The lower body of a reception robot is a bell-shaped skirt, wide at the floor and narrow at the waist. Design its rear half; the front half joins it on the upright plane through the robot's axis. Heights are from the floor, radii from the axis.

- Inside, clear plates of radius 265 mm at 71 to 79 mm height, 225 at 230 and 165 at 381.
- Two lugs, 35 degrees either side of straight back, reach 127 mm up and are bonded to the inner face.
- Above sits a waist ring, 216 mm outside and 203 mm inside, with its underside at 646 mm. The torso's wall ends inside it at 664 mm, with a clear bore of 195 mm. Skirt and torso must not touch, and spills must run off outside.
- Stay within 700 mm width and at least 36 mm off the floor.
- Chairs knock it.
- 150 a year.

This is a large, thin shell in small numbers, so it is vacuum-formed from ABS over a raised tool and trimmed. Every level is half a circle, which lets the shell lift straight off the tool towards the back.

The tool shapes the inner face, where the lugs are bonded. The wall averages 4 mm. From a radius of 274 mm at the hem, 40 mm up, the profile swells to 307 mm at a height of 130 mm and narrows to 187 mm at 500 mm. That clears the plates and keeps the width at 614 mm.

The top stays 4 mm under the waist ring and falls outward at 8 degrees, so drips run away from the opening. Inside the ring the shell turns up into a collar of 92 mm radius that ends at 684 mm. It rises 20 mm past the torso's edge with about 5 mm of air round it, so water cannot run in and the shells never bear on each other. The outside is painted.

The part in build123d (millimetres):

```python
"""Skirt back."""

import functools
from build123d import *

WALL = 4
SEAM = 0.16
RING_Z, WAIST_GAP = 646, 4  # the ring is bonded on the torso; the gap under it drains, and takes up the shells' tolerance
HEM_Z, SKIRT_TOP, SKIRT_EDGE, SKIRT_SLOPE = 40, RING_Z - WAIST_GAP, 13, 8  # the top falls outward from under the ring
SKIRT = [(240, 15), (274, HEM_Z), (299, 75), (307, 130), (289, 220), (247, 350), (187, 500), (124, RING_Z), (117, 662)]  # radius, height
RING_D = 216
UPSTAND_R, UPSTAND_ROOT, SKIRT_END = 92, 4, 684  # the skirt ends 20 up inside the torso and 5 clear of it, so that spills run off outside
BACK, FRONT = -1, 1


def corners_at(sketch, *points):
    return [sketch.vertices().sort_by_distance(p)[0] for p in points]


def inset(line, by, count):
    """Points along a curve, moved to its left."""
    return [line @ (k / count) + (line % (k / count)).rotate(Axis.Z, 90) * by for k in range(count + 1)]


def half_turn(section, side):
    with BuildPart() as body:
        with BuildSketch(Plane.XZ if side == FRONT else Plane.XZ.rotated((0, 0, 180))):
            add(section)
        revolve(axis=Axis.Z, revolution_arc=180)
    return body.part


@functools.cache
def skirt_section(wall=0.0, past=0):
    line = inset(Edge.make_spline([Vector(*p) for p in SKIRT]), wall, 20)
    top = Plane((RING_D / 2, SKIRT_TOP), z_dir=Vector(0, 1).rotate(Axis.Z, -SKIRT_SLOPE)).offset(-wall)
    with BuildSketch() as section:
        with BuildLine():
            Spline(line)
            Polyline(line[-1], (0, line[-1].Y), (0, line[0].Y), line[0])
        make_face()
        split(bisect_by=top, keep=Keep.BOTTOM)
        fillet(corners_at(section, SKIRT[-2]), max(SKIRT_EDGE - wall, 1))
        with Locations((0, HEM_Z - past)):
            Rectangle(400, SKIRT_END, align=Align.MIN, mode=Mode.INTERSECT)
        with Locations((0, SKIRT_END + past)):
            Rectangle(UPSTAND_R - wall, 90 + 2 * past, align=(Align.MIN, Align.MAX))
        fillet(corners_at(section, (UPSTAND_R - wall, SKIRT_TOP - wall)), max(UPSTAND_ROOT + wall, 1))
    return section.sketch


@functools.cache
def skirt_body(side, wall=0.0, past=0):
    return half_turn(skirt_section(wall, past), side)


body = skirt_body
side = BACK
wall = WALL
seam = Plane.XZ

with BuildPart() as shell:
    add(body(side))
    add(body(side, wall, 10), mode=Mode.SUBTRACT)
    with Locations(seam):
        Box(1200, 3000, SEAM, mode=Mode.SUBTRACT)

result = shell.part
```
